Design the standing cylinder of an upright hand air pump. Heights are from the ground, on the bore's axis.

- Piston: a guide skirt 93.5 mm across and an O-ring 85 × 5 mm on a groove floor of 85.3 to 85.6 mm. The ring travels from 31 to 321 mm; the skirt's foot comes down to 16 mm.
- Cap: its rim, 103 to 107 mm across, must stop at 356 mm. Its internal thread has 5 mm pitch and two turns from 358.5 mm up. The crest is 100.7 mm across at the rim, narrowing 1° per side, and the root is 2 mm larger.
- Cap seal: an O-ring 93 × 3 mm under a ceiling at 375 mm, pressed by your mouth. A lip 93.8 mm across reaches down inside it to 369.5 mm.

The user stands on it with up to 800 N on either side and pulls up with 250 N. Inside pressure reaches 1 bar, which lifts the cap with 660 N. Width is limited to 250 mm. Expect sand and sea water. 50,000 a year.

The ring needs an even bore over 290 mm of travel, and the user needs somewhere to stand. One polypropylene injection moulding does both and leaves no joint to leak.

Normal draft would ruin the ring's squeeze. The bore therefore goes from 94 mm at the floor to only 94.3 mm near the mouth, on a polished core. The last 3 mm flare to 95.7 mm, so the ring enters before it is squeezed. The wall is 2.1 to 3 mm; 1 bar puts at most 2.3 MPa of hoop stress in it.

The thread stands 1 mm proud. Below it, a bead 105 mm across stops the cap's rim. The mouth ends at 372.55 mm, which leaves the cap seal a 2.45 mm gap, or 18% squeeze.

Two wings reach 112 mm to each side, with treads centred 82 mm out. Underneath, 1.4 mm ribs stand on the ground, so a foot's weight goes straight down. They also stiffen the wings.

CAD program (CadQuery, mm):

```python
"""Barrel. Barrel and foot are one moulding. The cap is screwed down on the bead under the thread."""

from math import atan2, cos, radians, sin, sqrt, tan
import cadquery as cq

WALL, DRAFT = 2.5, 0.6
BASE_HALF, TIP_HALF, CORNER_R = 112, 27, 6
APEX, APEX_R = 59, 50
DECK_Z, DECK_FLAT, TIP_Z, BLEND_R = 12, 62, 19.5, 4
TREADS, TREAD_PITCH, TREAD_X = 9, 4.5, 82
TREAD_L, TREAD_W, TREAD_H = 32, 1.8, 0.7
RIB, LONG_RIBS, LONG_PITCH, CROSS_RIBS, CROSS_PITCH = 1.4, 7, 6.5, 7, 28
GATE_D = 4.5  # the post at the middle crossing, through which the melt enters
BARREL_D, BEAD_D, BEAD_H = 100, 105, 2.5
BORE, BORE_TAPER = 94, 0.3  # +-0.2; from floor to mouth it widens only so much, on a draw-polished core
LEAD_IN, LEAD_IN_L = 0.7, 3  # eases the piston ring in
MOUTH_D, MOUTH_DRAFT = 100.4, 1
CAP_PITCH, CAP_TURNS, THREAD_Z = 5, 2, 4
THREAD_H = 1
THREAD_CREST = 1
FLANK = 30
CAP_Z = 356
SHOULDER_Z = 19
SEAL_GAP = 2.45
MOUTH_Z = CAP_Z + SHOULDER_Z - SEAL_GAP


def lean(length):
    """What the draft takes off a side over this length."""
    return length * tan(radians(DRAFT))


def spaced(pitch, count):
    """Positions in a row centred on zero."""
    return [(i - (count - 1) / 2) * pitch for i in range(count)]


def base_form(inset):
    """A diamond whose deck curves up to both tips, and falls by the draft to front and rear."""
    half = [(BASE_HALF, -TIP_HALF), (BASE_HALF + lean(TIP_HALF), 0), (BASE_HALF, TIP_HALF), (0, APEX)]
    plan = cq.Wire.makePolygon([cq.Vector(x, y, 0) for x, y in half + [(-x, -y) for x, y in half]], close=True)
    plan = plan.fillet2D(CORNER_R, [v for v in plan.Vertices() if abs(v.X) > 1 and abs(v.Y) > 1])
    plan = plan.fillet2D(APEX_R, [v for v in plan.Vertices() if abs(v.X) < 1])
    if inset:
        plan = plan.offset2D(-inset)[0]
    form = cq.Workplane("XY").add(plan).toPending().extrude(TIP_Z + 1, taper=2)

    # the deck's arc leaves the flat at a tangent
    end_x = BASE_HALF + 1
    run, rise = end_x - DECK_FLAT, TIP_Z - DECK_Z
    angle = atan2(rise, run)
    arc_r = run / sin(2 * angle)
    mid_x, mid_z = DECK_FLAT + arc_r * sin(angle), DECK_Z + arc_r * (1 - cos(angle))
    side = (
        cq.Workplane("XZ", origin=(0, 0, -inset))
        .moveTo(-DECK_FLAT, DECK_Z)
        .lineTo(DECK_FLAT, DECK_Z)
        .threePointArc((mid_x, mid_z), (end_x, TIP_Z))
        .lineTo(end_x, -1)
        .lineTo(-end_x, -1)
        .lineTo(-end_x, TIP_Z)
        .threePointArc((-mid_x, mid_z), (-DECK_FLAT, DECK_Z))
        .wire()
        .extrude(APEX, both=True, taper=0 if inset else DRAFT)
    )
    return form.intersect(side)


def base_pockets():  # the ribbed underside, which carries a foot's weight while the handle lifts the barrel
    tip, root = RIB / 2, RIB / 2 + lean(TIP_Z)
    pockets = base_form(WALL)
    for across, count, pitch, reach in (("XZ", CROSS_RIBS, CROSS_PITCH, APEX), ("YZ", LONG_RIBS, LONG_PITCH, BASE_HALF),
                                        ("YZ", 2, (LONG_RIBS + 1) * LONG_PITCH, CROSS_RIBS // 2 * CROSS_PITCH)):
        ribs = cq.Workplane(across)
        for x in spaced(pitch, count):
            ribs = ribs.polyline([(x - tip, 0), (x + tip, 0), (x + root, TIP_Z), (x - root, TIP_Z)]).close()
        pockets = pockets.cut(ribs.extrude(reach, both=True))
    return pockets.cut(cq.Workplane("XY").circle(GATE_D / 2).extrude(DECK_Z, taper=-DRAFT))


def neck_r(z):
    """The radius of the barrel's threaded mouth, so high above the bead."""
    return MOUTH_D / 2 - z * tan(radians(MOUTH_DRAFT))


def thread_ridge(z, proud, way):
    """Starts at height z; its crest stands so proud of the mouth."""
    crest, half, sunk = neck_r(z) + proud, THREAD_CREST / 2, THREAD_H + 0.4
    root, foot = crest + way * sunk, half + sunk * tan(radians(FLANK))
    slant = CAP_PITCH * CAP_TURNS / cos(radians(MOUTH_DRAFT))
    helix = cq.Wire.makeHelix(CAP_PITCH, slant, crest, angle=-MOUTH_DRAFT)
    ridge = (
        cq.Workplane("XZ")
        .polyline([(crest, way * half), (root, way * foot), (root, -way * foot), (crest + way * 0.1, -way * half)])
        .close()
        .sweep(helix, isFrenet=True)
    )
    return ridge.rotate((0, 0, 0), (0, 0, 1), 90).translate((0, 0, z))


def barrel_bore():
    r, mouth = BORE / 2, (BORE + BORE_TAPER) / 2
    return (
        cq.Workplane("XZ")
        .polyline([(0, DECK_Z), (r, DECK_Z), (mouth, MOUTH_Z - LEAD_IN_L), (mouth + LEAD_IN, MOUTH_Z), (0, MOUTH_Z)])
        .close()
        .revolve(360, (0, 0, 0), (0, 1, 0))
        .edges("%CIRCLE")
        .edges("<Z")
        .fillet(WALL / 2)
    )


r, bead, deck = BARREL_D / 2, BEAD_D / 2, DECK_Z - lean(APEX)
end = TREAD_W / 2 - lean(TREAD_L / 2)
half = [(end, -TREAD_L / 2), (TREAD_W / 2, 0), (end, TREAD_L / 2)]
outline = half + [(-x, -y) for x, y in half]
treads = cq.Workplane("XY", origin=(0, 0, DECK_Z - 1))
for middle in (-TREAD_X, TREAD_X):
    for step in spaced(TREAD_PITCH, TREADS):
        treads = treads.polyline([(middle + step + x, y) for x, y in outline]).close()
treads = treads.extrude(TIP_Z).intersect(base_form(0).translate((0, 0, TREAD_H)))

base = (
    base_form(0)
    .faces()
    .filter(lambda f: f.normalAt().z > 0.5)
    .edges()
    .filter(lambda e: abs(e.Center().y) > 1 and abs(abs(e.Center().x) - DECK_FLAT) > 1)
    .fillet(1.5)
)

blend = BLEND_R * (1 - sqrt(0.5))
wall = (
    cq.Workplane("XZ")
    .moveTo(0, deck)
    .lineTo(r + BLEND_R, deck)
    .threePointArc((r + blend, deck + blend), (r, deck + BLEND_R))
    .lineTo(r, CAP_Z - BEAD_H)
    .lineTo(bead, CAP_Z - BEAD_H + 0.5)
    .lineTo(bead, CAP_Z)
    .lineTo(neck_r(0), CAP_Z)
    .lineTo(neck_r(MOUTH_Z - CAP_Z), MOUTH_Z)
    .lineTo(0, MOUTH_Z)
    .close()
    .revolve(360, (0, 0, 0), (0, 1, 0))
)

barrel = (
    base.union(treads)
    .union(wall)
    .union(thread_ridge(THREAD_Z, THREAD_H, -1).translate((0, 0, CAP_Z)))
    .cut(barrel_bore())
    .cut(base_pockets())
)

result = barrel
```
